A lifting carriage runs on guide rollers, each on a 50 mm pin between two parallel walls. Design the wall; one pattern serves both sides of all four lower roller boxes, sixteen a year.

Take the pin's axis as datum. The carriage's face plate is 94.5 mm away on one side. The fixed mast is 90.5 mm away on the other. A side roller's block seats on the inner wall's mast-side edge, 65.5 mm from the axis, and reaches from 73 to 149 mm above it. A lid closes the box 150 mm above the axis. Below, the box is open, and the face plate ends 150 mm down. The walls' middle planes are 146 mm apart.

In the front boxes the pin also carries a safety catch, 49 mm outside the outer wall's middle plane. When it holds the carriage it puts 19 kN on the pin, and it lands without a buffer.

The catch rules, not the roller. Its 19 kN acts beyond the outer wall, so that wall takes 19 × 195 / 146 = 25 kN.

At 20 mm thick the pin bears with 25,000 / (50 × 20) = 25 MPa. The wall is held by its edge at the face plate, 94.5 mm from the pin. At worst the 25 kN acts upright, and bends that edge, 300 × 20 mm, with 2.4 kNm: 8 MPa, besides 4 MPa of shear. All are far below S235's yield, and that margin is there for the unbuffered landing.

The outline is a rectangle, 160 × 300 mm: from the face plate to the side roller's seat, and from the lid to the face plate's lower end. The bore is at mid-height and 14.5 mm off the middle, toward the mast. With equal halves above and below, one blank can be turned over for the opposite boxes.

Blanks are laser-cut and welded in. The pin holes are then bored in line through each pair.

The part in CadQuery (millimetres):

```python
"""Lower box wall. The origin is the plate's middle, 14.5 from the pin's axis; x points from the mast to the face plate, y up."""

import cadquery as cq

COLUMN_Y = 175
COLUMN_WEB = (250, 10)
GUIDE = (150, 120, 6)
GUIDE_Y = COLUMN_Y + COLUMN_WEB[1] / 2 + GUIDE[1]
STRIP = (40, 8)
PACKING_T = 2  # picked from 0 to 4, so that the strips are straight and to gauge on the welded masts
CAR_Y = 640
GIRDER_W = 140
BAY_Y = CAR_Y - GIRDER_W
ROLLER_D = 160
ROLLER_PLAY = 0.5
ROLLER_Y = GUIDE_Y + PACKING_T + STRIP[1] + ROLLER_PLAY + ROLLER_D / 2
BOX_H = 300
BOX_T = 15
BOX_Y = BAY_Y - BOX_T
WALL_T = 20
WALL_BACK = 325
STUB_D = 50


def plate(length, width, thickness, *holes):
    """A rectangular plate about its middle; holes are (diameter, places)."""
    piece = cq.Workplane("XY").box(length, width, thickness)
    for d, places in holes:
        piece = piece.faces(">Z").workplane(origin=(0, 0, 0)).pushPoints(places).hole(d)
    return piece


result = plate(BOX_Y - WALL_BACK, BOX_H, WALL_T, (STUB_D, [(ROLLER_Y - (BOX_Y + WALL_BACK) / 2, 0)]))
```
